A belt conveyor carries bottles through the guard of a robot cell. Under the returning belt, between the conveyor's two side sheets, there is a way through that a hand could use. Close it.
- The side sheets are 304, 3 mm thick, and their inner faces are 313.9 mm apart.
- Measured up from the sheets' lower edge, the returning belt's underside runs at 82 mm. It may sag by 5 mm and must not rub.
- Below, the guard's panel ends 4 mm under the sheets' lower edge at one place; at the other a flat cover lies against that edge.
- No gap above or below may be more than 10 mm.
- The piece may help to hold the side sheets apart.
- Crumbs and water fall on it; it is wiped daily.
- It is needed at two places along the conveyor, 200 a year.

Belt and gap rule settle the height. The plate is 70 mm high and is set 3 mm above the sheets' lower edge, so its top is at 73 mm. That leaves 9 mm under the belt: enough for 5 mm of sag and less than the 10 mm allowed. Below the plate the gap is 7 mm to the guard's panel and 3 mm to the cover.

It is as wide as the space between the side sheets, 313.9 mm, and is welded to both. That makes it a cross tie as well, which a screwed flap would not be, and there are no screws to come loose.

I cut it by laser from 3.04 mm 304. That is as thick as the sheets it joins, so both take the same weld heat. It stays flat, with no bends where crumbs could lie. The corners are rounded to 2 mm.

CAD program (CadQuery, mm):

```python
"""Bulkhead."""

import cadquery as cq

GA11 = 3.04

CONVEYOR_HALF = 160


def plain_plate(long, wide, thickness, corner=5):
    return (
        cq.Workplane("XY")
        .rect(long, wide)
        .extrude(thickness)
        .edges("|Z")
        .fillet(corner)
    )


CONVEYOR_IN = CONVEYOR_HALF - GA11


def make_bulkhead():
    """Shuts the way under the belt; x across the conveyor, y upright, with the side sheets' lower edge at y = -38."""
    return plain_plate(2 * CONVEYOR_IN, 70, GA11, 2)


result = make_bulkhead()
```
